This gear drives an equal one in a pump that must deliver at least 130 mL/min of NLGI 000 grease at 3.0 MPa, turning at 2,700 rpm and sealing by close clearances alone. It sits on a 3.96 mm shaft with a flat 1.5 mm from the axis, in a round pocket of 9.62 mm bored through a plate 2.5 ±0.004 mm thick between two flat faces, and the other gear's axis is 8.5 mm away. The motor can give 0.14 N m, pressure can reach 4.0 MPa, the grease is the only lubricant at 5 to 40 °C, and 8,000 of these gears are needed a year.

The 8.5 mm centre distance and the 9.62 mm pocket lead to module 0.5 with 17 teeth. The pitch circle is then 8.5 mm and the tips are 9.5 mm across, 0.06 mm clear of the pocket. With 20° flanks, 17 teeth are also about the fewest that a hob cuts without undercutting them.

At 2.47 mm wide, the pair moves 2π x 0.5² x 17 x 2.47 = 66 mm³ a turn, or 178 mL/min at 2,700 rpm. That leaves 48 mL/min for leakage. Ground to ±0.004 mm, the width keeps the total face play between 0.022 and 0.038 mm.

Wear would open these clearances, so the gear is hobbed from 16MnCr5, case-hardened, and ground on its tips and end faces. The teeth are thinned for 0.04 mm of backlash in the pair.

The 4 mm bore has a flat 1.53 mm from its axis, broached to take the torque. A key would need a groove in the 1.6 mm of metal between the bore and the tooth roots.

The part in build123d (millimetres):

```python
"""Drive gear."""

from math import acos, cos, degrees, radians, sin, tan
from build123d import *

CUT = Mode.SUBTRACT


def polar(radius, angle):
    return radius * cos(radians(angle)), radius * sin(radians(angle))


GEAR_T = 2.5
MODULE = 0.5
TEETH = 17
BACKLASH = 0.04
FACE_PLAY = 0.03
CENTRES, TIP_D, KEYED_BORE, IDLER_BORE = MODULE * TEETH, MODULE * (TEETH + 2), 4, 4.04
FLAT_X = 1.5


def gear_bore(keyed):
    with BuildSketch() as bore:
        Circle((KEYED_BORE if keyed else IDLER_BORE) / 2)
        if keyed:
            split(bisect_by=Plane.YZ.offset(FLAT_X + 0.03), keep=Keep.BOTTOM)
    return bore.sketch


keyed = True

base, root, tip = CENTRES / 2 * cos(radians(20)), CENTRES / 2 - 1.25 * MODULE, TIP_D / 2
involute = lambda r: degrees(tan(acos(base / r)) - acos(base / r))
half = lambda r: 90 / TEETH - degrees(BACKLASH / 2 / CENTRES) + involute(CENTRES / 2) - involute(r)
radii = [base + (tip - base) * (k / 4) ** 1.5 for k in range(5)]
with BuildSketch(mode=Mode.PRIVATE) as tooth:
    with BuildLine():
        for side in (-1, 1):
            Line((0, 0), polar(base, side * half(base)))
            Spline([polar(r, side * half(r)) for r in radii])
        ThreePointArc(polar(tip, -half(tip)), (tip, 0), polar(tip, half(tip)))
    make_face()
with BuildPart() as gear:
    with BuildSketch():
        Circle(root)
        with PolarLocations(0, TEETH):
            add(tooth.sketch)
        add(gear_bore(keyed), mode=CUT)
    extrude(amount=GEAR_T - FACE_PLAY)

result = gear.part
```
